- The last gear of a two-stage drive: it turns the output shaft at 63 rpm, equally often in both directions.
- Mating pinion: 15 teeth, module 2.5, 20° pressure angle, 15.7° right-hand helix, profile shift +0.3, 49 mm wide. Its axis is 100 mm away, and the ratio is 4.13.
- Shaft seat: 55.04 mm diameter, starting at a 74 mm shoulder. A spacer bears on the wheel 45 mm behind that shoulder.
- Key in the shaft: 16 mm wide, 40 mm long with round ends, standing 4 mm above the seat.
- Loads: 315 N m; at the teeth, with losses left out, 4.15 kN round the pitch circle and 1.17 kN of thrust, which changes sides on reversal. Each shaft has 0.4 mm of end float.
- The wheel enters the housing between pads that leave a 168 mm circle.
- It dips in mineral gear oil.
- We can't grind gear teeth.
- Yearly need: 300.

A ratio of 4.13 on 15 teeth takes 62. With a left-hand helix of 15.7° and a profile shift of -0.3, the pair runs at exactly 100 mm. The tips are 164.5 mm across and pass the 168 mm circle.

Quenching would distort the teeth, and they can't be ground afterwards. So I hob them from tempered 31CrMoV9 and nitride them, which hardens the flanks without a quench. Each tooth is thinned by 0.08 to 0.15 mm to give backlash.

The face is 45 mm wide, 2 mm less than the pinion on each side. With the end float, the whole face still stays in mesh.

The bore is 55 mm, a press fit of 0.04 mm on the seat. If the key had to carry everything, its straight 24 mm would see 11.5 kN / (24 x 4 mm) = 119 MPa, which the tempered steel takes. The keyway is 4.3 mm deep, so the key bears on its sides and not on its top.

The model, in CadQuery:

```python
"""Output wheel."""

from math import acos, atan, cos, degrees, pi, radians, sin, tan
import cadquery as cq


def polar(r, angle):
    return cq.Vector(r * cos(radians(angle)), r * sin(radians(angle)))


CENTRES = 100
EDGE = 0.5
PRESSURE_ANGLE, SHIFT = 20, 0.3
THINNING = 0.08, 0.15  # of each tooth, for backlash: hobbed to the first limit, drawn at the second

MODULE = 2.5
PINION_2_TEETH, WHEEL_2_TEETH = 15, 62
WHEEL_2_HELIX = -degrees(acos(MODULE * (PINION_2_TEETH + WHEEL_2_TEETH) / 2 / CENTRES))
WHEEL_2_WIDTH = 45
WHEEL_KEY_WIDTH, WHEEL_KEY_HUB_DEPTH = 16, 4.3
WHEEL_2_BORE = 55


def toothed(module, teeth, shift, helix, width):
    """Helical involute teeth from z = 0; halfway along, a tooth points to +x."""
    r, normal = module * teeth / 2 / cos(radians(helix)), radians(PRESSURE_ANGLE)
    base = r * cos(atan(tan(normal) / cos(radians(helix))))
    tip = r + module * (1 + shift)
    root = tip - 2.25 * module
    start = max(base, root + 0.3 * module)
    twist = degrees(width * tan(radians(helix)) / r)

    def involute(radius):
        return tan(acos(base / radius)) - acos(base / radius)

    half = (pi / 2 + 2 * shift * tan(normal) - max(THINNING) / module) / teeth + involute(r)
    flank = [(q, degrees(half - involute(q))) for q in (start + (tip - start) * k / 4 for k in range(5))]
    flank[:0] = [(root + up * module, flank[0][1] + degrees(out * module / root)) for up, out in ((0, 0.28), (0.12, 0.08))]
    rise, fall = [cq.Edge.makeSpline([polar(q, side * a) for q, a in flank]) for side in (-1, 1)]
    tooth = [
        rise,
        cq.Edge.makeThreePointArc(rise.endPoint(), cq.Vector(tip, 0), fall.endPoint()),
        fall,
        cq.Edge.makeLine(fall.startPoint(), polar(root, 360 / teeth - flank[0][1])),
    ]
    section = cq.Wire.assembleEdges(
        [
            e.rotate(cq.Vector(0, 0, 0), cq.Vector(0, 0, 1), 360 * k / teeth - twist / 2)
            for k in range(teeth)
            for e in tooth
        ]
    )
    return cq.Workplane("XY").add(section).toPending().twistExtrude(width, twist)


def keyed_bore(d, length, key_width, hub_depth):
    bore = (
        cq.Workplane("XZ")
        .polyline([(0, 0), (d / 2 + EDGE, 0), (d / 2, EDGE), (d / 2, length - EDGE), (d / 2 + EDGE, length), (0, length)])
        .close()
        .revolve(360, (0, 0, 0), (0, 1, 0))
    )
    keyway = cq.Workplane("XY").box(d / 2 + hub_depth, key_width, length, centered=(False, True, False))
    return bore.union(keyway)


result = toothed(MODULE, WHEEL_2_TEETH, -SHIFT, WHEEL_2_HELIX, WHEEL_2_WIDTH).cut(
    keyed_bore(WHEEL_2_BORE, WHEEL_2_WIDTH, WHEEL_KEY_WIDTH, WHEEL_KEY_HUB_DEPTH)
)
```
